The hinge of a lockable prosthetic wrist turns on this part. Positions run along its axis from the wrist's middle.
- Moving part: two steel cheeks, from 3 to 6 mm on either side, bored 4.00 mm. They swing 40° each way.
- Fixed part: an aluminium housing, bored 4.00 mm right through. Its walls begin 6.05 mm from the middle.
- On the negative side the wall ends at −7.8 mm, where a push button moves. Nothing may stand out there.
- On the positive side the wall runs to the outer skin at 16.2 mm. Assembly is from here, and this end of the bore may be opened out.
- Load: 1,830 N across the axis, shared by the cheeks, when the locked wrist takes 22 N m.
- Exposed to sweat; 1,000 needed a year.

Only the positive side has enough wall to hold a pin, so that is where it is pressed: 4.02 mm over the length from 6.5 to 12.2 mm. The rest is a 3.97 mm journal, which slides through the far wall and lets the cheeks turn.

A collar 5.5 mm across and 0.8 mm thick stops the pin in an opened-out mouth. Its far end then lies at −7.75 mm, just short of the button, without measuring at assembly.

Each cheek puts 915 N on one shear plane: 915 / 12.4 mm² = 74 MPa. In the housing the thin wall is the tighter place. After the end's chamfer about 1.4 mm bears, at 165 MPa on the aluminium.

Bending is what loads the pin most. From the middle of a cheek to the middle of the thin wall's bearing is 2.25 mm: 915 N × 2.25 mm / 6.14 mm³ = 335 MPa, and the stiff hold of the press seat can add to that. Soft 420 yields at about 345 MPa, so the pin has to be hardened.

Stainless 420, hardened and tempered low to about 50 HRC, yields only above 1,000 MPa, and in that state it also stands sweat best. The pin is turned in one piece and hardened, and its diameters are then ground, since 0.05 mm separates the press seat from the running fit.

CAD program (OpenSCAD, mm):

```openscad
// Flexion pin.

$fn = 96;

PRESS = 0.02;
GROUND_PLAY = 0.03;  // a ground journal's undersize
LEAD_IN = 0.3;
FLEX_PIN_D = 4;
FLEX_PIN_HEAD = 12.2;
ROTATOR_W = 12;
BUTTON_FLOOR = -7.8;
COLLAR_RISE = 1.5;
COLLAR_T = 0.8;

// A ground pin: a journal, the seat that is pressed in, and the collar that it stops on.
module pin(d, start, seat_from, collar) {
    journal = (d - GROUND_PLAY) / 2;
    seat = (d + PRESS) / 2;
    rim = (d + COLLAR_RISE) / 2;
    top = collar + COLLAR_T;

    rotate_extrude()
        polygon([
            [0, start],
            [journal - LEAD_IN, start],
            [journal, start + LEAD_IN],
            [journal, seat_from],
            [seat, seat_from + LEAD_IN],
            [seat, collar],
            [rim, collar],
            [rim, top],
            [0, top]
        ]);
}

pin(FLEX_PIN_D, BUTTON_FLOOR + 0.05, ROTATOR_W / 2 + 0.2, FLEX_PIN_HEAD);
```
